Design the hood that keeps wash water off a small battery board on the outside of a robot's connector plate. Sizes are from the board's centre, x along its length.

- Board: 130 × 64 mm, its top 11.6 mm above the steel plate. Cells, plug and the bend of the lead need 20 mm more above it.
- A flat rubber gasket lies between hood and plate, 2 mm thick and squeezed to 1.6 mm.
- Free area on the plate, between sockets and screw heads: x from −88 to +84, y from −46 to +45. Nothing limits the height.
- The plate is 4.76 mm thick and may be tapped.
- The cells are changed from outside, so the hood comes off with a hand tool.
- It is hosed every night and carries no other load.
- Forty are needed a year.

Forty small boxes a year don't pay for a mould, so I print the hood in PA12 powder and paint it. It cannot rust, and the shape needs no draft.

The inside is 134 × 68 mm, 2 mm clear of the board all round, and 34 mm deep. With the gasket that leaves 24 mm over the board, where 20 are asked. Walls and roof are 4 mm.

A rim of 162 × 84 mm presses on the gasket. It is 14 mm wide at the short ends, where the four M4 screws sit at x = ±76 and y = ±24, and 8 mm along the sides. The sides have no screw over 152 mm, but there the rim is the foot of a 38 mm high wall, which keeps it straight. The screw heads clear the end walls by 1.5 mm.

The model, in build123d:

```python
"""Battery hood. Keeps the wash water off the board.

x and y are from the board's centre. z = 0 is the rim's underside, on the squeezed gasket, 1.6 above the plate.
"""

from typing import NamedTuple
from build123d import *

def grid(xs, ys):
    return [Pos(x, y) for x in xs for y in ys]


PITCH = {3: 0.5, 4: 0.7, 5: 0.8, 6: 1, 8: 1.25, 10: 1.5, 12: 1.75, 16: 2, 20: 2.5}
CLEARANCE = {3: 3.4, 4: 4.5, 5: 5.5, 6: 6.6, 8: 9, 10: 11, 12: 13.5, 16: 17.5, 20: 22}
SPOT = {6: 11, 8: 14, 10: 18, 12: 20, 16: 26, 20: 44}
GASKET_GAP = 1.6


class Bolts(NamedTuple):
    """A set of screws. The places lie on the rim's underside, with z toward the heads; the grip counts the gasket too."""

    d: int
    length: float
    grip: float
    places: list

    @property
    def depth(self):
        return self.length - self.grip + 2 * PITCH[self.d]

    def at(self, *frames):
        return self._replace(places=[frame * place for frame in frames for place in self.places])


BATTERY_ROOM, BATTERY_DEPTH, BATTERY_WALL, BATTERY_RIM = (134, 68), 34, 4, (162, 84)
BATTERY_BOLTS = Bolts(4, 10, BATTERY_WALL + GASKET_GAP, grid((-76, 76), (-24, 24)))


def outline(points):
    """A face through (x, y) corners; a third number rounds that corner, or chamfers it if negative."""
    if sum(a[0] * b[1] - a[1] * b[0] for a, b in zip(points, [*points[1:], points[0]])) < 0:
        points = points[::-1]
    with BuildSketch() as sketch:
        Polygon(*[p[:2] for p in points], align=None)
        for x, y, size in [p for p in points if len(p) == 3]:
            corner = vertices().sort_by_distance((x, y, 0))[0]
            fillet(corner, size) if size > 0 else chamfer(corner, -size)
    return sketch.sketch


def oblong(width, height, radius=0):
    return outline([(x * width / 2, y * height / 2, radius)[: 3 if radius else 2] for x, y in ((-1, -1), (1, -1), (1, 1), (-1, 1))])


def rounds(places, d, low, high, mode=Mode.ADD):
    add([at * Solid.make_cylinder(d / 2, high - low, Plane.XY.offset(low)) for at in places], mode=mode)


def holes(places, d, low, high=0):
    rounds(places, d, low, high, Mode.SUBTRACT)


def clear(bolts, spot=0):
    """Clearance holes, with a counterbore or spot face of that depth."""
    holes(bolts.places, CLEARANCE[bolts.d], 0, bolts.grip)
    if spot:
        holes(bolts.places, SPOT[bolts.d], bolts.grip, bolts.grip + spot)


with BuildPart() as part:
    extrude(oblong(*(side + 2 * BATTERY_WALL for side in BATTERY_ROOM), 6), BATTERY_DEPTH + BATTERY_WALL)
    extrude(oblong(*BATTERY_RIM, 6), BATTERY_WALL)
    extrude(oblong(*BATTERY_ROOM, 2), BATTERY_DEPTH, mode=Mode.SUBTRACT)
    clear(BATTERY_BOLTS)

result = part.part
```
